This lid closes a small gearbox and carries its motor. Datum: output axis, on the case's rim; z up, mm.

The rim is a belt line round radii 14.8 at (0, 0), 16.4 at gear A (2.9, 16.5), 13.5 at the motor (0.2, 29.8) and 13.5 at gear B (−13, 25). Case screws, 2.9 mm: (−14, −14), (21, 7), (−28.5, 33).

A's 2 mm pin ends at z −1.1, its gear at −5.8. B's 2 mm pin ends at z 1.6, its gear at −0.8. The acetal output shaft ends in a 3.8 mm journal, top z −0.2, which needs a bearing.

The motor stands on top: can 32, boss 6.4 × 1.6 high, two M2.5 threads 8.5 from its axis, on a line at 110° to x. Stalled, the output gives 0.26 N m through a gear of 24 mm pitch diameter. 100,000 a year.

At stall the last gears push on each other with about 0.26 / 0.012 = 22 N, so the lid must steady the pins and the output shaft as well as close the case.

Nylon lets it be its own bearing: the acetal journal runs in a 3.9 mm bore, and the two unlike plastics wear less than a like pair. So no bush is needed here.

The plate is 1.6 mm thick, follows the rim and grows three ears for the screws. Its thickness equals the height of the motor's boss, which centres in a 6.5 mm hole and ends flush. The motor is screwed on from below before the lid goes on.

A post at gear A reaches down to z −5.6 and a low pad at B to −0.6; each holds a pin and leaves its gear 0.2 mm of end play. Tapered mouths guide the pins in when the lid is lowered blind.

The model, in build123d:

```python
"""Side gear lid, z up. The brief's datum, the output axis on the case's rim, lies at (94, -113, 41.2) here."""

from math import acos, atan2, cos, degrees, dist, radians, sin, tan
from build123d import *

def polar(radius, angle, about=(0, 0)):
    return about[0] + radius * cos(radians(angle)), about[1] + radius * sin(radians(angle))


def bearing_to(a, b):
    return degrees(atan2(b[1] - a[1], b[0] - a[0]))


THIN = 1.6
DRAFT = 0.6
PLAY = 0.2  # running play of moulded faces
CLEAR = 3.2
PIN = 2
FIRST = (0.5, 12, 44)
SECOND = (0.6, 14, 46)
SIDE_THIRD = (0.8, 12, 30)
SHIFT = 0.3
WHEEL_FACE, PINION_FACE, LAST_FACE = 4, 5.5, 5


def span(stage):
    return stage[0] * (stage[1] + stage[2]) / 2


def housed(stage):
    """Outer radius of the case round the wheel of a stage."""
    return stage[0] * (stage[2] / 2 + 1 - SHIFT) + 0.6 + THIN


MOTOR_PITCH = 8.5
BRUSH = (94, -113)
SIDE_SECOND = polar(span(SIDE_THIRD), 80, BRUSH)
SIDE_FIRST = polar(span(SECOND), 152, SIDE_SECOND)
SIDE_MOTOR, SIDE_MOTOR_TURN = polar(span(FIRST), 20, SIDE_FIRST), 110
SIDE_SCREWS = [(80, -127), (115, -106), (65.5, -80)]
SIDE_GEAR_Z = 25.9
SIDE_LID_Z = 41.2


def outline(*corners):
    """A closed sketch through corners (x, y), or (x, y, radius) where it is rounded."""
    face = Face(Wire.make_polygon([corner[:2] for corner in corners]))
    for x, y, radius in (corner for corner in corners if len(corner) > 2 and corner[2]):
        face = face.fillet_2d(radius, [face.vertices().sort_by_distance((x, y, 0))[0]])
    return Sketch([face if face.normal_at().Z > 0 else -face])


def discs(diameter, *centres):
    return Sketch([Face(Wire.make_circle(diameter / 2, Plane((*centre, 0)))) for centre in centres or [(0, 0)]])


def hull(*circles):
    """The belt line round circles (x, y, radius), which are listed anticlockwise."""
    pairs = list(zip(circles, circles[1:] + circles[:1]))
    normals = [bearing_to(a, b) - degrees(acos((a[2] - b[2]) / dist(a[:2], b[:2]))) for a, b in pairs]
    edges = []
    for k, (a, b) in enumerate(pairs):
        before, after = normals[k - 1], normals[k]
        edges.append(Edge.make_three_point_arc(*[polar(a[2], before + part * ((after - before) % 360), a) for part in (0, 0.5, 1)]))
        edges.append(Edge.make_line(polar(a[2], after, a), polar(b[2], after, b)))
    return Sketch([Face(Wire(edges))])


def slot(width, a, b):
    return hull((*a, width / 2), (*b, width / 2))


def prism(sketch, start, end, draft=DRAFT, on=Plane.XY):
    """The sketch extruded from start to end, narrowing by the draft on the way."""
    solids, way = [], Vector(0, 0, end - start)
    for face in sketch.faces():
        solid = Solid.extrude(face.translate((0, 0, start)), way)
        if draft:
            solid = solid.draft([side for side in solid.faces() if abs(side.normal_at().Z) < 0.5], Plane((0, 0, start), z_dir=way), draft)
        solids.append(on * solid)
    return Part(solids)


def pad(sketch, start, end, draft=DRAFT, on=Plane.XY):
    add(prism(sketch, start, end, draft, on).solids())


def pocket(sketch, start, end, draft=DRAFT, on=Plane.XY):
    add(prism(sketch, start, end, draft, on).solids(), mode=Mode.SUBTRACT)


def holes(diameter, centres, start, end, on=Plane.XY):
    """Cored holes; the deep ones taper about their middle."""
    draft = DRAFT if abs(end - start) > 3 else 0
    pocket(discs(diameter + abs(end - start) * tan(radians(draft)), *centres), start, end, draft, on)


def turned(*profile, at=(0, 0)):
    """A solid of revolution about z from its profile (r, z)."""
    return Solid.revolve(Plane.XZ * outline(*profile).face(), 360, Axis.Z).translate((*at, 0))


def lead_in(diameter, centres, mouth, floor, length=0.6):
    """A taper in the mouth of a hole."""
    depth = mouth + (length if floor > mouth else -length)
    cut(*[turned((0, mouth), ((diameter + length) / 2, mouth), (diameter / 2 - 0.01, depth), (0, depth), at=centre) for centre in centres])


def cut(*shapes):
    add([solid for shape in shapes for solid in shape.solids()], mode=Mode.SUBTRACT)


def side_case_outline():
    return hull((*BRUSH, housed(SIDE_THIRD)), (*SIDE_SECOND, housed(SECOND)), (*SIDE_MOTOR, 13.5), (*SIDE_FIRST, housed(FIRST)))


def side_plate():
    return side_case_outline() + [slot(7.4, ear, SIDE_SECOND) for ear in SIDE_SCREWS]


def side_motor_screws():
    return [polar(r, SIDE_MOTOR_TURN, SIDE_MOTOR) for r in (MOTOR_PITCH, -MOTOR_PITCH)]


top, stack = SIDE_LID_Z + THIN, SIDE_GEAR_Z + WHEEL_FACE + PINION_FACE + PLAY
with BuildPart() as lid:
    pad(side_plate(), SIDE_LID_Z, top, 0)
    pad(discs(4.6, SIDE_SECOND), SIDE_LID_Z, stack)
    pad(discs(5, SIDE_FIRST), SIDE_LID_Z, stack + LAST_FACE, 0)
    pad(discs(6.6, BRUSH), SIDE_LID_Z, stack + 0.4)
    pocket(discs(3.9, BRUSH), stack + 0.4, SIDE_LID_Z)
    holes(PIN + 0.1, [SIDE_SECOND], stack, SIDE_LID_Z - 1)
    lead_in(PIN + 0.1, [SIDE_SECOND], stack, top, 0.4)
    holes(PIN + 0.05, [SIDE_FIRST], SIDE_LID_Z - 1, top)
    lead_in(PIN + 0.05, [SIDE_FIRST], stack + LAST_FACE, top, 0.4)
    holes(6.5, [SIDE_MOTOR], SIDE_LID_Z, top)
    holes(2.8, side_motor_screws(), SIDE_LID_Z, top)
    holes(CLEAR, SIDE_SCREWS, SIDE_LID_Z, top)

result = lid.part
```
